Two of these strips steady the ram of a hand press, one in front and one at the side: 8,000 a year.

The ram is a ground steel bar, 25 mm square, sliding lengthwise. Each strip lies in a pocket 18.4 mm wide, at least 60.4 mm long along the ram, and the front pocket has 3.5 mm corner radii. From ram to pocket floor is 3.5 mm. Two M6 set screws come through the floor, 16 mm either side of the middle, and push the strip on the ram.

The ram and its lever pull down with 45 N. The strips' drag must hold that with a good margin, count on friction of 0.1, and must not vanish after the first trace of wear. At full load one screw may press with 4.6 kN. The strip should wear, not the ram. Oil and dust.

A flat strip loses its pressure as soon as it wears a few microns, so this one is a spring. It is hard phosphor bronze, softer than the ram, 18 × 60 × 2.5 mm.

It leaves the rolls with a bow of 0.4 mm, hollow toward the ram, and the screws press it down to the 0.1 mm drawn here. Flattening it by 0.3 mm takes about 270 N. It rubs on one side of the ram and pushes the opposite side against the channel, so each strip drags with 2 × 0.1 × 270 = 54 N. Two give 108 N against the 45 N pull.

Under the pressing load it goes flat and passes the force solidly to the screws. Free, it stands 2.9 mm tall, so it still fits the 3.5 mm space. The 3.5 mm corners match the front pocket, and the plain outline can be blanked from strip in one stroke.

CAD program (CadQuery, mm):

```python
"""Wear plate. A bronze strip, softer than the ram. It is bowed, so that its ends spring on the ram and keep their drag as they wear."""

import cadquery as cq

WEAR_W, WEAR_L, WEAR_T, WEAR_R = 18, 60, 2.5, 3.5  # one in front of the ram and one beside it
WEAR_SET = 0.1

plate = (
    cq.Workplane("YZ")
    .moveTo(-WEAR_L / 2, 0)
    .threePointArc((0, WEAR_SET), (WEAR_L / 2, 0))
    .lineTo(WEAR_L / 2, WEAR_T)
    .threePointArc((0, WEAR_T + WEAR_SET), (-WEAR_L / 2, WEAR_T))
    .close()
    .extrude(WEAR_W / 2, both=True)
    .edges("|Z")
    .fillet(WEAR_R)
)

result = plate
```
